One leaf closes a robot's cargo bay round its front left corner. Positions are in mm from the hinge axis and the bay's floor. The body's skin, which the leaf continues, lies 154 forward on the centre line (176 inboard) and 32 outboard at the leaf's rear edge at height 0, 149 and 24 at 300, with a corner of about R90 between bows of R750 in front and R1100 at the side. A second leaf meets it on the centre line, a band lies above at 308, and the side cover, whose foot is 7 below the floor, ends 50 to 44 forward, with a thin lip reaching under the leaf. Rubber stops meet the leaf's inside 6.5 from the centre line, at heights 14 and 296. Hinge arms at heights 26 and 249 point 45 degrees outward; each offers M4 holes 88 and 106 across that diagonal and 40 along it. Lock strikers sit at heights 10 and 300, with M4 at 163 and 177, 4 along. It swings 100 degrees, and fingers may pull 100 N at the foot or head of the free edge. 1,000 a year.

A double-curved panel that must match its neighbours and carry its own fixings is a moulding: ABS, 3 mm, painted.

The leaf faces forward at one edge and sideways at the other. Pulled straight ahead, its side part would still have 9 degrees of draft, but the bosses would meet the hinge arms and strikers askew, so it is drawn along the 45 degree diagonal. All eight screw bosses point that way too, square to the hinge arms and strikers. They end short of the metal and leave room for hexagon spacers of 10 to 30 mm, with M4 inside and a 3.5 x 8 tapping stud for the boss, because full-length bosses would be slender and hard to fill.

Pulls act up to 56 mm beyond the strikers' screws across the diagonal, and a pull straight ahead bends the wall over 72 mm from the nearest boss; both are to be proved by test. Two upright ribs, 13 mm high along the diagonal and 9 square to the wall, keep the free edge straight between the locks, and four level ribs of 9 mm stiffen the middle. 

The rear edge is thinned to its outer 1.4 mm to lie over the side cover's lip. The leaf stops 1.2 mm short of the centre line and about 1 mm below the band at the front.

The part in CadQuery (millimetres):

```python
"""Lower left door.

The front looks toward -x and the robot's left toward -y; the origin lies on the ground, in the robot's middle plane.
So the hinge axis is at x = -118, y = -176, and the bay's floor at z = 272.
"""

import math
import cadquery as cq

WALL, SEAM = 3, 1.4  # wall of the covers, and the gap between them
LAP, LAP_PLAY = 3, 0.2  # lap and play at the covers' fixed seams; the side cover's lip reaches only 1.7 under this leaf
DRAFT = 0.6
PIN_DRAFT = 0.6
COVER_SCREW = 3.5
GUSSET_T = 1
GUSSET_SLOPE = 20
RIB_T = (1.8, 1.3)
TORSO_ROWS = [(200, -272, 245, 223), (700, -263, 224, 209), (1200, -232, 190, 195)]
FRONT_BOW, SIDE_BOW, REAR_BOW, CORNER = 750, 1100, 900, 90  # radii in plan
FAR = 400  # beyond the skin on every side
DOOR_Z, WAIST_Z, WAIST_H = 265, 603, 46
DOOR_EDGE = [(-169, 265), (-156, 870)]  # the doors' rear edge leans with the front
FLOOR_Z = 269
FLOOR_T = 3
BAY_H = 310
BAY_Z = FLOOR_Z + FLOOR_T
POST_Y = 176
DIVIDER_NOTCH = 28
HINGE_X = -118
HINGE_Y = POST_Y
HINGE_ARM_ZS = (26, 249)
DOOR_PULL, DOOR_PAD, DOOR_SCREWS = 45, 40, (88, 106)  # the doors are drawn from the mould along this diagonal
DOOR_SPACERS, STRIKER_SPACERS = (30, 25, 25, 20), ((15, 25), (10, 20))  # from the bottom up
LATCH_AT = (190, -14)
LATCH_H = 20
STRIKER_SEAT = 18
STRIKER_SCREWS = (-13, -27)
DOOR_RIB, DOOR_RIB_ENDS, DOOR_RIB_ZS, DOOR_EDGE_RIB, DOOR_EDGE_RIB_YS = 9, (80, 196), range(44, 240, 62), 13, (18, 34)
SIDES = (-1, 1)
UP = cq.Vector(0, 0, 1)


def tan(degrees):
    return math.tan(math.radians(degrees))


def polar(radius, degrees):
    return cq.Vector(radius * math.cos(math.radians(degrees)), radius * math.sin(math.radians(degrees)), 0)


def across(corners, y0, y1):
    """A side view (x, z) drawn across the robot from y0 to y1."""
    return cq.Workplane("XZ", origin=(0, y0, 0)).polyline(corners).close().extrude(y0 - y1)


def plan(z, front, rear, half, inset=0):
    """The robot seen from above: four shallow bows and four corners, all tangent."""
    side = cq.Vector(0, half - SIDE_BOW, 0)
    arcs = []
    for end, bow, way in ((front, FRONT_BOW, -1), (rear, REAR_BOW, 1)):
        hub = cq.Vector(end - way * bow, 0, 0)
        a, b, span = bow - CORNER, SIDE_BOW - CORNER, side - hub
        along = (a * a - b * b + span.Length**2) / (2 * span.Length)
        unit, off = span.normalized(), math.sqrt(a * a - along**2)
        centre = min(
            (hub + unit * along + cq.Vector(-unit.y, unit.x, 0) * (s * off) for s in SIDES),
            key=lambda p: p.Length,
        )
        first, last = (centre - hub).normalized(), (centre - side).normalized()
        corner = [centre + d * (CORNER - inset) for d in (first, (first + last).normalized(), last)]
        arcs.append([cq.Vector(end - way * inset, 0, 0), *corner])
    right = [*arcs[0], cq.Vector(0, half - inset, 0), *arcs[1][::-1]]
    ring = right[1:] + [cq.Vector(p.x, -p.y, 0) for p in right[-2:0:-1]] + right[:2]
    edges = [cq.Edge.makeThreePointArc(*ring[k:k + 3]) for k in range(0, 16, 2)]
    return cq.Wire.assembleEdges(edges).moved(cq.Location(cq.Vector(0, 0, z)))


def row_at(rows, z):
    """Front, rear and half width of a skin at height z."""
    weights = [math.prod((z - other[0]) / (row[0] - other[0]) for other in rows if other is not row) for row in rows]
    return [sum(w * row[k] for w, row in zip(weights, rows)) for k in (1, 2, 3)]


def torso(inset=0):
    return cq.Workplane(obj=cq.Solid.makeLoft([plan(*row, inset) for row in TORSO_ROWS]))


INSIDE = torso(WALL)


def reach(start, way):
    """How far it is from start along way to the inside of the torso's wall."""
    line = cq.Edge.makeLine(start, start + way * FAR)
    return line.intersect(INSIDE.val()).Edges()[0].Length()


def bosses(seats, way, gussets=(0, 90)):
    """Cored screw bosses that grow from the torso's wall and end at seats; way points from a seat to the wall.
    Each angle in gussets gives a pair of them; 0 is level."""
    pilot, outer = round(0.8 * COVER_SCREW, 1), 0.9 * COVER_SCREW
    posts = cq.Workplane()
    for seat in seats:
        depth, plane = reach(seat, way), cq.Plane(seat, xDir=way.cross(UP), normal=way)
        length = depth + 12
        posts = posts.union(cq.Solid.makeCone(outer, outer + length * tan(DRAFT), length, seat, way))
        for turn in gussets:
            gusset = (
                cq.Workplane(plane.rotated((0, 0, turn)))
                .workplane(offset=1.5)
                .rect(2 * (outer - 0.4), GUSSET_T + 2 * 1.5 * tan(DRAFT))
                .workplane(offset=length - 1.5)
                .rect(2 * (outer + (depth + 10) * tan(GUSSET_SLOPE)), GUSSET_T + 2 * length * tan(DRAFT))
                .loft(ruled=True)
            )
            posts = posts.union(gusset)
        core = depth - 0.3
        posts = posts.cut(cq.Solid.makeCone(pilot / 2, pilot / 2 - core * tan(PIN_DRAFT), core, seat, way))
    return posts.intersect(torso(WALL / 2))


def spaced(seats, way, lengths):
    """Where spacers that stand on seats end."""
    return [seat + way * length for seat, length in zip(seats, lengths)]


def level_rib(z, height, lane):
    """On the inside of the torso, drafted on both faces; lane is its plan."""
    root, tip = RIB_T
    rows = [(-root / 2, WALL - 1), (-tip / 2, WALL + height), (tip / 2, WALL + height), (root / 2, WALL - 1)]
    wires = [plan(z + rise, *row_at(TORSO_ROWS, z), inset) for rise, inset in rows]
    faces = [
        cq.Face.makeRuledSurface(p, q)
        for a, b in zip(wires, wires[1:] + wires[:1])
        for p, q in zip(a.Edges(), b.Edges())
    ]
    hoop = cq.Solid.makeSolid(cq.Shell.makeShell(faces))
    return cq.Workplane(obj=hoop).intersect(
        cq.Workplane(origin=(0, 0, z - root)).polyline(lane).close().extrude(2 * root)
    )


def upright_rib(foot, head, look, pull, height):
    """On the inside of the torso, where the line from foot to head falls when seen along look. It stands along the mould's pull, and its ends slope."""
    root, tip = RIB_T
    side, line, sections = pull.cross(UP), head - foot, []
    for k, slope in enumerate((1, 0, 0, 0, -1)):
        start = foot + line * (k / 4)
        above = start + line.normalized() * (slope * height / 2)
        at = start + look * reach(start, look)
        crest = above + look * reach(above, look) - pull * height
        points = [at + pull * 1.4 + side * (s * root / 2) for s in SIDES] + [crest - side * (s * tip / 2) for s in SIDES]
        sections.append(cq.Wire.makePolygon(points, close=True))
    return cq.Workplane(obj=cq.Solid.makeLoft(sections))


REBATE = (WALL - LAP_PLAY) / 2
FRONT = cq.Vector(-1, 0, 0)


def edge_x(z, inset=0):
    """The seam between doors and side covers, moved toward the door by inset."""
    (x0, z0), (x1, z1) = DOOR_EDGE
    return x0 + (x1 - x0) * (z - z0) / (z1 - z0) - inset * math.hypot(x1 - x0, z1 - z0) / (z1 - z0)


def door_point(lateral, along, z=0):
    """A point beside and along the doors' diagonal, from the left hinge axis."""
    return cq.Vector(HINGE_X, -HINGE_Y, z) + polar(lateral, 90 + DOOR_PULL) + polar(along, 180 + DOOR_PULL)


DOOR_WAY = polar(1, 180 + DOOR_PULL)


def door_seats():
    return [door_point(lateral, DOOR_PAD, BAY_Z + z) for z in HINGE_ARM_ZS for lateral in DOOR_SCREWS]


def striker_seats(head):
    """At the door's foot or head."""
    z = BAY_Z + LATCH_H / 2 + head * (BAY_H - LATCH_H)
    return [door_point(LATCH_AT[0] + x, LATCH_AT[1] + STRIKER_SEAT, z) for x in STRIKER_SCREWS]


def door():
    z0, z1 = DOOR_Z, WAIST_Z - WAIST_H / 2 - SEAM
    near, far = DOOR_RIB_ENDS
    ends = ((near + 4, -DOOR_PAD), (far - 4, -DOOR_PAD), (far, 3 * DOOR_PAD), (near, 3 * DOOR_PAD))
    lane = [door_point(*at).toTuple()[:2] for at in ends]

    view = [(-FAR, z0), (edge_x(z0, 2), z0), (edge_x(z1, 2), z1), (-FAR, z1)]
    low, high = z0 - 1, z1 + 1
    rebate = [(edge_x(low, LAP + 3), low), (FAR, low), (FAR, high), (edge_x(high, LAP + 3), high)]
    leaf = (
        across(view, -FAR, -1.2)
        .intersect(torso())
        .cut(across(rebate, -FAR, 0).intersect(torso(REBATE)))
        .cut(INSIDE)
    )

    for z in DOOR_RIB_ZS:
        leaf = leaf.union(level_rib(BAY_Z + z, DOOR_RIB, lane))
    for y in DOOR_EDGE_RIB_YS:
        foot, head = cq.Vector(0, -y, BAY_Z + DIVIDER_NOTCH), cq.Vector(0, -y, BAY_Z + BAY_H - DIVIDER_NOTCH)
        leaf = leaf.union(upright_rib(foot, head, FRONT, DOOR_WAY, DOOR_EDGE_RIB))

    leaf = leaf.union(bosses(spaced(door_seats(), DOOR_WAY, DOOR_SPACERS), DOOR_WAY))
    for head in (0, 1):
        leaf = leaf.union(bosses(spaced(striker_seats(head), DOOR_WAY, STRIKER_SPACERS[head]), DOOR_WAY, gussets=[0]))
    return leaf


result = door()
```
